In a ring bender a short shaft passes the chain's drive on to a cardan shaft for the top roll. It turns at 20.7 rpm, reversing, under a hood; we build 150 a year.

Take the front face of its front bearing as zero. Two 6206 bearings (30 mm bore) lie at 0 to 16 and 88 to 104 mm behind, with a loose sleeve between them. In front, a friction limiter's hub reaches from 0 to 58 mm and the cardan's hub from 60 to 117 mm. Beyond that the joint swings, and the shaft must not enter. Both hubs have 30 mm bores and take keys 8 x 7 x 50 mm, centred at 29 and 88.5 mm.

The limiter slips at 180 N m. The chain pulls 27.5 mm in front of zero, at 68 mm radius. The shaft is fitted from behind, through bearings already in place.

Fitting from behind settles the shape: everything is nominally 30 mm except a head at the rear, 38 mm across and 6 mm long, which bears on the rear bearing's inner ring. The front part is ground to 29.98 mm, so it slides through the bearings and into both hubs; only the journals, at 30.01 mm, are tight. Between them the shaft is eased by 0.4 mm all round.

At 226 mm long it stops 1 mm inside the cardan's hub, clear of the joint.

The limiter caps the torque at 180 N m. On the 26 mm left under a 4 mm keyseat that is 52 MPa. The chain's 180/0.068 = 2.6 kN adds about 35 MPa of bending at the front bearing. Each key sees 12 kN on 42 × 3 mm, 95 MPa. It is turned from C45 and ground between centres, so the seats share one axis. Both keyseats lie on one side, for one setting on the mill.

The model, in OpenSCAD:

```openscad
// Countershaft. Its head bears on the rear bearing; limiter and yoke sit before the front one.
// z runs rearward along the shaft; the front face of the front bearing lies at z = 636 (TUBE_Y0).

$fn = 96;

eps = 0.01;
KEY = [8, 4];  // DIN 6885, for a 30 shaft: width, depth in shaft
KEY_CORNER = 0.5;
SLIP = 0.02;
SNUG = 0.01;
CENTRE_HOLE = [2.5, 5.3];  // DIN 332 A: pilot and mouth
COUNTER_D = 30;
YOKE_L = 83;
YOKE_BORE_L = 57;
CROSS_Y = 493;
LIMITER_Y = 578;
TUBE_Y0 = 636;
TUBE_Y1 = 740;
SLEEVE_D = 38;
BEARING_W = 16;  // 6206
COUNTER_Y = CROSS_Y + YOKE_L - YOKE_BORE_L + 1;
YOKE_KEY_L = 50;
COUNTER_END = TUBE_Y1 + 6;
COUNTER_KEYS = [[CROSS_Y + YOKE_L - YOKE_BORE_L / 2, YOKE_KEY_L], [(LIMITER_Y + TUBE_Y0) / 2, 50]];  // yoke, limiter
EDGE = 1;
journal = COUNTER_D + SNUG;

// Points of an arc about a centre, from one angle to another.
function arc(centre, r, from, to, n = 12) =
    [for (i = [0:n]) let (a = from + (to - from) * i / n) centre + r * [cos(a), sin(a)]];

// DIN 509 E, 0.3 deep, for the grinding wheel, on a seat that runs up to its shoulder.
function undercut(d, shoulder, radius = 0.8) =
    let (floor_r = d / 2 - 0.3)
    concat(
        [[d / 2, shoulder - radius - 1.7], [floor_r, shoulder - radius - 0.6]],
        arc([floor_r + radius, shoulder - radius], radius, 180, 90)
    );

// Eases a shaft between two journals.
function waist(d, z0, z1) =
    [[d / 2, z0], [d / 2 - 0.4, z0 + 1.5], [d / 2 - 0.4, z1 - 1.5], [d / 2, z1]];

// The turned shaft, with both ends chamfered.
module shaft() {
    front_r = (COUNTER_D - SLIP) / 2;
    rotate_extrude()
        polygon(concat(
            [[0, COUNTER_Y], [front_r - EDGE, COUNTER_Y], [front_r, COUNTER_Y + EDGE],
             [front_r, TUBE_Y0], [journal / 2, TUBE_Y0]],
            waist(journal, TUBE_Y0 + BEARING_W, TUBE_Y1 - BEARING_W),
            undercut(journal, TUBE_Y1),
            [[SLEEVE_D / 2, TUBE_Y1], [SLEEVE_D / 2, COUNTER_END - EDGE],
             [SLEEVE_D / 2 - EDGE, COUNTER_END], [0, COUNTER_END]]
        ));
}

// DIN 332 A, from the mouth at the origin up along z.
module centre_hole() {
    pilot = CENTRE_HOLE[0];
    mouth = CENTRE_HOLE[1];
    depth = 2 * pilot + 1;
    rotate_extrude()
        polygon([
            [0, -eps], [mouth / 2, -eps], [mouth / 2, 0],
            [pilot / 2, (mouth - pilot) / 2 / tan(30)],
            [pilot / 2, depth], [0, depth + 0.3 * pilot]
        ]);
}

// DIN 6885 A: a round-ended slot in the +x side of a shaft along z.
module keyseat(d, middle, length) {
    width = KEY[0];
    depth = KEY[1];
    hull()
        for (side = [-1, 1])
            translate([d / 2 - depth, 0, middle + side * (length - width) / 2])
                rotate([0, 90, 0])
                    rotate_extrude()
                        polygon(concat(
                            [[0, 0]],
                            arc([width / 2 - KEY_CORNER, KEY_CORNER], KEY_CORNER, -90, 0),
                            [[width / 2, 2 * depth], [0, 2 * depth]]
                        ));
}

difference() {
    shaft();
    for (key = COUNTER_KEYS)
        keyseat(COUNTER_D, key[0], key[1]);
    translate([0, 0, COUNTER_Y])
        centre_hole();
    translate([0, 0, COUNTER_END])
        mirror([0, 0, 1])
            centre_hole();
}
```
